- Turns with a robot joint's output, leads the wires through the motor, and drives the output encoder behind it.
- Datum: the output's coupling face; heights run toward the motor.
- Output flange: bore 31 mm, from 14 to 21 mm. The tube goes in from the coupling side.
- Seal sleeve: bore 30, 8 long, pressed on from 21 mm with 0.1 mm of interference.
- Motor shaft: bore 33 mm, turning at up to 2,020 rpm round the tube.
- Ball bearing 30 x 37 x 4 at 129.5 to 133.5 mm; the tube must slide out of it for service.
- Encoder nut: M29 x 0.75, tightened against a shoulder at 134.6 mm, ending at 138.6.
- Wire grommet at the coupling end: for a 26 mm hole in a 1.6 mm wall, lip 28 mm across.
- The wires twist by half a turn each way.
- 200 a year.

All its seats share one axis, so the tube is turned from 6061. It carries almost no torque, and light metal is enough because the seal runs on the pressed-on sleeve.

The grommet sets the bore at 26 mm, which leaves a 2 mm wall under the bearing. A 34 mm head stops against the flange at 14 mm and fixes the height. It also gives the grommet's 28.4 mm groove a wall of 2.8 mm. The next 7 mm are 30.96 mm across, a gap that suits a bond in the flange.

The sleeve's seat is 30.1 mm across. Beyond it a short cone drops to 29.98, so the tube slides through the bearing by hand, and 1.5 mm stay free all round inside the motor shaft. A relief groove lets the nut's thread run out before its shoulder. The wall there is about 1 mm, the thinnest place, and bears only the nut's light tightening.

The model, in FreeCAD:

```python
"""Large cable tube."""

import math
import FreeCAD as App
import Part
from FreeCAD import Vector

PLAY = 0.04
SEAT_PLAY = 0.02
BEARING_LIP = 1
WEAR_SLEEVE_L = 8
WEAR_SLEEVE_TIGHT = {30: 0.1, 20: 0.08, 17: 0.08}  # its interference, by its bore
NUT_COLLAR = 1
ENCODER_T = 2
CHIP_H, RIDE_HEIGHT, READER_SHIM = 1.3, 0.4, 0.8  # the output reader's shim is chosen from 0 to 1.7, in steps of 0.1, to give the ride height
SINK_ROOM = 12
SINK_T = 4
BOARD_T = 1.6
GROMMET_LIP = 1


class JointSize:
    """One size of joint. z runs along its axis from the coupling face to the cap; the side port looks along x."""

    def __init__(self, d, spigot_l, web, gear_l, stack, winding, bearing, pipe_bearing, plate_t):
        self.d, self.pipe_bearing = d, pipe_bearing
        self.web_z = spigot_l + 0.5
        self.gear_z = self.web_z + web
        self.bulkhead_z = self.gear_z + gear_l
        self.motor_z = self.bulkhead_z + BEARING_LIP + bearing[2]
        self.stack_z = self.motor_z + 1 + winding
        self.plate_z = self.stack_z + stack + winding + 2.5
        self.brake_z = self.plate_z + plate_t
        self.sink_z = self.brake_z + SINK_ROOM
        self.deck_z = self.sink_z + SINK_T
        self.output_ring_z = self.deck_z + READER_SHIM + BOARD_T + CHIP_H + RIDE_HEIGHT
        self.pipe_thread = pipe_bearing[0] - 1
        self.pipe_bore = pipe_bearing[0] - 4


LARGE = JointSize(
    d=150, spigot_l=13.5, web=7, gear_l=42,
    stack=25, winding=6.5, bearing=(40, 52, 7),
    pipe_bearing=(30, 37, 4), plate_t=4)
PLUG_OVERSIZE = 0.4


def chamfered(corners):
    """The points of a half section whose corners are (r, z) or (r, z, chamfer)."""
    points = []
    for k, (r, z, *size) in enumerate(corners):
        for other in (corners[k - 1], corners[(k + 1) % len(corners)]) if size else ():
            share = size[0] / math.dist((r, z), other[:2])
            points.append((r + (other[0] - r) * share, z + (other[1] - z) * share))
        if not size:
            points.append((r, z))
    return points


def turned(corners):
    points = [Vector(r, 0, z) for r, z in chamfered(corners)]
    face = Part.Face(Part.makePolygon(points + points[:1]))
    return face.revolve(Vector(0, 0, 0), Vector(0, 0, 1), 360)


def nut_seat(d, ring_z):
    """The corners of a shaft's threaded end, from the shoulder on which its ring nut is tightened."""
    return [(d / 2, ring_z - 2 * NUT_COLLAR), (d / 2, ring_z + ENCODER_T, 0.4)]


def thread_relief(d, ring_z):
    """Floor radius, start and width of the groove at that shoulder."""
    return d / 2 - 0.55, ring_z - 2 * NUT_COLLAR, 1.3


def cable_tube_section(size):
    d, bore, (root, tip) = size.pipe_bearing[0], size.pipe_bore / 2, nut_seat(size.pipe_thread, size.output_ring_z)
    seat, sleeve, shank, sleeve_end = (d + 1 - PLAY) / 2, (d + WEAR_SLEEVE_TIGHT[d]) / 2, (d - SEAT_PLAY) / 2, size.gear_z + WEAR_SLEEVE_L
    return [(bore, 0, 0.5), (d / 2 + 2, 0, 0.3), (d / 2 + 2, size.web_z), (seat, size.web_z), (seat, size.gear_z, 0.2),
            (sleeve, size.gear_z), (sleeve, sleeve_end), (shank, sleeve_end + 1), (shank, root[1], 0.2), root, tip, (bore, tip[1], 0.3)]


def grommet_groove(size):
    """Diameter, start and width of the groove in the cable tube's mouth, into which the grommet's lip snaps."""
    return size.pipe_bore + 2 * GROMMET_LIP + PLUG_OVERSIZE, BOARD_T, 1.5


size = LARGE

tube = turned(cable_tube_section(size))

floor, z, width = thread_relief(size.pipe_thread, size.output_ring_z)
relief = Part.makeCylinder(size.d / 2, width, Vector(0, 0, z)).cut(Part.makeCylinder(floor, width, Vector(0, 0, z)))
tube = tube.cut(relief)

groove_d, z, width = grommet_groove(size)
tube = tube.cut(Part.makeCylinder(groove_d / 2, width, Vector(0, 0, z)))

result = tube.removeSplitter()
Part.show(result)
```
